The lower end of a servo's output shaft needs a plain bearing in an aluminium gear deck. Depths are below the gear room's floor.
- Journal: 1.975 mm, hardened and ground. It widens to a 2.8 mm shoulder level with the floor.
- Deck: 3.5 mm through hole with a 4.4 mm counterbore, 0.58 deep.
- A sensor's nose fills the hole from below, up to 2.5.
- A gear wheel sweeps over the counterbore, 0.1 above the floor.
- Radial load 130 N at stall, 32 N lasting; swings of ±75°, greased.
- The shaft should keep a little under 0.1 mm of end play.
- Smallest reamer available: 2 mm.

Slow swings under grease suit a phosphor-bronze bush on a hardened journal. At 2 mm long, it sees 130 / (2 x 2) = 33 MPa at stall and 8 MPa lasting.

The outside is 3.52 mm, 0.02 mm tight in the deck, with a 0.2 mm chamfer to start it. The bore is 2.0 mm, the smallest size we can ream; pressing closes it slightly, and the journal keeps about 0.01 mm of play.

A flange 4.2 mm across and 0.5 mm thick stops the bush at the right depth in the counterbore. Its face then lies 0.08 mm under the floor. That is the shaft's end play, and it keeps the flange clear of the wheel passing above. The lower end stops 0.4 mm short of the sensor's nose.

Turning and reaming in one chucking keep bore and outside concentric.

CAD program (CadQuery, mm):

```python
"""Bush. z runs up from its lower end; the flange's face, at z = 2, lies 0.08 below the gear room's floor."""

import cadquery as cq

LEAD_IN = 0.2
PRESS = 0.02
BUSH_D, BUSH_BORE, BUSH_L = 3.5, 2, 2
FLANGE_D = 4.2
FLANGE_T = 0.5

bush = (
    cq.Workplane("XY")
    .circle((BUSH_D + PRESS) / 2)
    .extrude(BUSH_L)
    .faces("<Z")
    .chamfer(LEAD_IN)
)
flange = (
    cq.Workplane("XY", origin=(0, 0, BUSH_L))
    .circle(FLANGE_D / 2)
    .extrude(-FLANGE_T)
)
bore = cq.Workplane("XY").circle(BUSH_BORE / 2).extrude(BUSH_L)

result = bush.union(flange).cut(bore)
```
